- Holds the clamp of a 10 mm mains cable under a sheet-steel tray, where the cable enters a machine.
- Datum: centre of the tray's 28 mm cable hole, on the tray's underside; Y to the rear, Z up.
- The clamp fits a 1/2 in conduit knockout (22.2 mm). Its centre lies at Y 14, Z −18, and its axis points rearward, 50° below the horizontal. A lock nut 25 across flats goes on behind and is slid in from the side.
- The cable must run on from the clamp up through the tray's hole.
- The tray is 2 mm thick and solid from Y −40 to Y 22. Forward of that it has a wide opening with another sheet above it.
- Load: 100 N on the cable in any direction.
- Indoor use; 1,500 a year.

The clamp has to hang below the tray and look down, while the cable turns up behind it. So the bracket is a strip 44 wide, folded into a trough with open sides: a foot under the tray, a leg down, a short floor and a face tilted to the clamp's axis. The open sides let the lock nut in.

It is 3 mm DC01, cut by laser, folded three times and powder coated with the tray it is welded to. From the cable's grip to the end of the farthest fold is 60 mm: 100 × 60 / (44 × 3² / 6) = 91 MPa, below the 140 I count on.

The foot is the weak point. The leg stands clear of the cable's bend, so the foot runs forward past Y −40. With the tray's edge there, only about 5 mm of its flat would lie under solid sheet. That is too little to spot weld: in 2 mm sheet a spot is about 7 mm across and wants some 16 mm of overlap. So I have asked the tray's designer to move the edge of the opening 12 mm forward over the bracket, to Y −52, where the foot ends; then all 17 mm of the flat lie under sheet, with room for two spots side by side. The weld there needs a pull test. The bracket can't be welded to a tray without that move. The model below draws only the bracket.

The model, in build123d:

```python
"""Inlet bracket. About the middle of the knockout; spot welded under the tray."""

from math import cos, radians, sin
from build123d import *

X = Vector(1, 0, 0)
Z = Vector(0, 0, 1)
ON = (Align.CENTER, Align.CENTER, Align.MIN)
COVER_Z = 278
CASTOR_H = 70
BASE_T = 3
DECK = CASTOR_H + BASE_T
TRAY_Z = 2 * COVER_Z - DECK
INLET = Vector(60, 254, 465)
INLET_TILT = 50
INLET_W = 44
INLET_WAY = Vector(0, cos(radians(INLET_TILT)), -sin(radians(INLET_TILT)))


def along(point, way=Z, across=None):
    """A place whose z axis points along way; on upright faces its y axis points up."""
    way = Vector(way)
    return Location(Plane(Vector(point), across or (X if abs(way.Z) > 0.999 else Z.cross(way)), way))


def boss(points, way, d, length, mode=Mode.ADD):
    with Locations(*[along(point, way) for point in points]):
        Cylinder(d / 2, length, align=ON, mode=mode)


def drill(points, way, d, depth):
    boss(points, way, d, depth, Mode.SUBTRACT)


def strip(points, t, plane):
    """The section of a bent strip about its middle line; the inside radius is one thickness."""
    with BuildSketch(plane) as section:
        with BuildLine():
            middle = FilletPolyline(*points, radius=1.5 * t)
        trace(middle.edges(), line_width=t)
    return section.sketch


up, middle, under = X.cross(INLET_WAY), INLET_WAY * -BASE_T / 2, TRAY_Z - INLET.Z - BASE_T / 2
top, low = middle + up * 15, middle - up * 26
with BuildPart() as bracket:
    extrude(strip([(top.Y, top.Z), (low.Y, low.Z), (-44, low.Z), (-44, under), (-66, under)], BASE_T, Plane.YZ), INLET_W / 2, both=True)
    drill([(0, 0, 0)], -INLET_WAY, 22.2, BASE_T)  # 1/2 in conduit knockout

result = bracket.part
```
